In a small clockwork, this part turns the last upright arbor's rotation into the stroke of an air pump. It also carries the stop by which the whole train is held. Heights count from the top of the plate that the arbor comes through.

- Arbor: 1.82 mm in diameter, ends 4 mm up. The part must hold on it without a key.
- Pump rod: lies flat at 12.2 mm, needs a stroke of 4 mm and pulls with about 0.5 N. It turns on a bought screw with a 2 mm shoulder and an M1.4 thread.
- Stop: a lever 0.8 mm thick, centred at 2.05 mm, swings in and must catch something 4.4 mm from the axis. Its end is 1.4 mm wide. The train then presses with 2.7 N mm.
- Speed: about 290 rpm, in short runs.
- Quantity: 120 a year.

A stroke of 4 mm means a crank pin 2 mm off the axis, high above a short arbor. One turned brass piece bridges that height and needs no separate web.

The head is 7 mm across: 2 mm of offset, 1 mm for half the screw's shoulder, and 0.5 mm of edge. Its M1.4 thread is 2.1 mm deep. Below the head the body is only 5.6 mm across, which leaves room for the stop lever. A cross hole takes a pressed 1 mm steel pin of 4 mm, which stands out about 2.1 mm and meets the lever at 4.4 mm. There it bears 2.7 / 4.4 = 0.6 N.

The foot clears the plate by 0.1 mm. A blind bore, reamed to 1.8 mm and 4.6 mm deep, presses onto 3.9 mm of the arbor. Bore, thread and cross hole are made in one jig, so they keep their angles.

The part in OpenSCAD (millimetres):

```openscad
// Crank. The arbor's axis is z, and the top of the plate, from which the brief counts, lies at z = 35.

$fn = 96;

PLATE_Z = 33.5;
PLATE_T = 1.5;
PLATE_TOP = PLATE_Z + PLATE_T;
BARREL = [9, 3];
MODULE = 0.3;
BARREL_TEETH = 120;
WHEEL_TEETH = 60;
LEAVES = 10;
FIRST_BEARING = -38;
CRANK_BEARING = -10;
CRANK_THROW = 2;
UNDERSIZE = 0.01;
CAM_T = 1.5;
STOP_Z = 36.3;
STOP_PIVOT = [28, 1];
ROD_Z = 47.2;
THREAD_PITCH = 0.3;  // of the M1.4 thread

edge = 0.1;  // chamfer at both ends
lead = 0.3;  // how far a drill starts outside the face

function polar(r, angle, about = [0, 0]) = about + r * [cos(angle), sin(angle)];
function bearing(p, about = [0, 0]) = atan2(p[1] - about[1], p[0] - about[0]);

FIRST = polar(MODULE * (BARREL_TEETH + LEAVES) / 2, FIRST_BEARING, BARREL);
CRANK = polar(MODULE * (WHEEL_TEETH + LEAVES) / 2, CRANK_BEARING, FIRST);
CRANK_D = 5.6;
STOP_PIN = [1, 4];
STOP_PIN_Z = STOP_Z + CAM_T / 2;
CATCH_R = 4.4;
CATCH_WAY = bearing(STOP_PIVOT, CRANK) - acos(CATCH_R / norm(STOP_PIVOT - CRANK));

// A turned boss: the arbor's sleeve, and the wider head that carries the crank pin.
module crank_boss() {
    bottom = PLATE_TOP + 0.1;
    shoulder = ROD_Z - 3.6;
    r = CRANK_D / 2;
    head_r = CRANK_THROW + 1.5;
    rotate_extrude()
        polygon([
            [0, bottom], [r - edge, bottom], [r, bottom + edge],
            [r, shoulder], [head_r, shoulder],
            [head_r, ROD_Z - edge], [head_r - edge, ROD_Z], [0, ROD_Z]
        ]);
}

// A blind hole along +z that ends in its drill's point.
module blind_hole(d, depth) {
    r = d / 2;
    rotate_extrude()
        polygon([[0, -lead], [r, -lead], [r, depth], [0, depth + 0.6 * r]]);
}

// A blind thread along +z, with two pitches of core hole below it.
module tapped_hole(d, depth, pitch) {
    r = d / 2;
    core = r - pitch / 2;
    floor_z = depth + 2 * pitch;
    rotate_extrude()
        polygon([
            [0, -lead], [r, -lead], [r, depth], [core, depth],
            [core, floor_z], [0, floor_z + 0.6 * core]
        ]);
}

difference() {
    crank_boss();

    // arbor
    translate([0, 0, PLATE_TOP + 0.1])
        blind_hole(1.8, 4.6);

    // crank pin's thread
    translate([0, -CRANK_THROW, ROD_Z])
        mirror([0, 0, 1])
            tapped_hole(1.4, 2.1, THREAD_PITCH);

    // stop pin, pressed in from the side
    rotate([0, 0, CATCH_WAY])
        translate([0.5, 0, STOP_PIN_Z])
            rotate([0, 90, 0])
                cylinder(d = STOP_PIN[0] - UNDERSIZE, h = CRANK_D / 2 - 0.5 + lead);
}
```
